Behind a row of up to 17 tape feeders stands an upright that holds their locators, sockets and control board. Heights count from the surface the feeders stand on. Its foot is screwed to the rear edge of a seat plate, 260 mm wide and 15 mm thick, by four M5 screws 75 mm apart and 8 mm below that surface. The seat's underside rests on a shelf, which in some places continues under the upright.

Small locators straddle its top edge and slide along it; their slots are 12.2 mm wide and rest at 113 mm. They take each feeder's pin at 119 mm, where a hand may push with 100 N. A socket rail needs M4 threads at 29 mm, 90 mm to each side, and four cable openings at 14 mm, 70 and 110 mm to each side. A board on the back has M3 screws on a 90 × 70 mm pattern centred at 64 mm. 240 a year.

The top edge is a guide for the locators, so its thickness and height matter more than strength. A bar of 6061 milled to 12 mm leaves 0.2 mm of play in their slots, and the top lies at 113 mm. Along its length that edge is plain, so a locator can be locked at any pitch.

A push of 100 N at 119 mm bends the 260 mm wide plate by about 0.02 mm, and only while a feeder goes in.

The foot ends 14.5 mm below the feeders' surface, so it clears the shelf by half a millimetre where that reaches under it. Seat and upright can then be aligned together without the upright rubbing.

M4 and M3 threads are cut straight into the plate for socket rail and board. Four 13.5 mm holes take the socket leads to the rear, where the board is.

CAD program (FreeCAD, mm):

```python
"""Feeder stop."""

import FreeCAD as App
import Part
from FreeCAD import Vector

CLEAR = {3: 3.4, 4: 4.5, 5: 5.5, 6: 6.6, 8: 9, 10: 11, 12: 13.5}  # ISO 273 clearance holes


def grid(us, vs):
    return [(u, v) for u in us for v in vs]


def both(size, middle=0):
    return (middle - size, middle + size)


def row(count, pitch, middle=0):
    return [middle + pitch * (k - (count - 1) / 2) for k in range(count)]


BOARD_HOLES = grid(both(45), both(35))
SEAT_HALF = 130
SEAT_T = 15
FEEDER_PLUG_Z = 14
FEEDER_STOP_Y, FEEDER_STOP_H, FEEDER_STOP_SCREWS, BANK_BOARD_Z = (14, 26), 113, grid(row(4, 75), [-8]), 64
SOCKET_RAIL_SCREWS, SOCKET_LEADS = grid(both(90), [29]), (-110, -70, 70, 110)


def bore(shape, d, span, spots):
    """Holes along y at the spots (x, z)."""
    rods = [Part.makeCylinder(d / 2, span[1] - span[0] + 2, Vector(x, span[0] - 1, z), Vector(0, 1, 0)) for x, z in spots]
    return shape.cut(rods)


def make_feeder_stop():
    span = FEEDER_STOP_Y
    bottom = 0.5 - SEAT_T
    p = Part.makeBox(2 * SEAT_HALF, span[1] - span[0], FEEDER_STOP_H - bottom, Vector(-SEAT_HALF, span[0], bottom))
    top_corners = [
        e for e in p.Edges
        if abs(e.CenterOfMass.z - FEEDER_STOP_H) < 0.01 and abs(abs(e.CenterOfMass.x) - SEAT_HALF) < 0.01
    ]
    p = p.makeFillet(3, top_corners)
    p = bore(p, 13.5, span, grid(SOCKET_LEADS, [FEEDER_PLUG_Z]))
    p = bore(p, CLEAR[5], span, FEEDER_STOP_SCREWS)
    p = bore(p, 4, span, SOCKET_RAIL_SCREWS)
    p = bore(p, 3, span, [(u, BANK_BOARD_Z + v) for u, v in BOARD_HOLES])
    return p


result = make_feeder_stop()
Part.show(result)
```
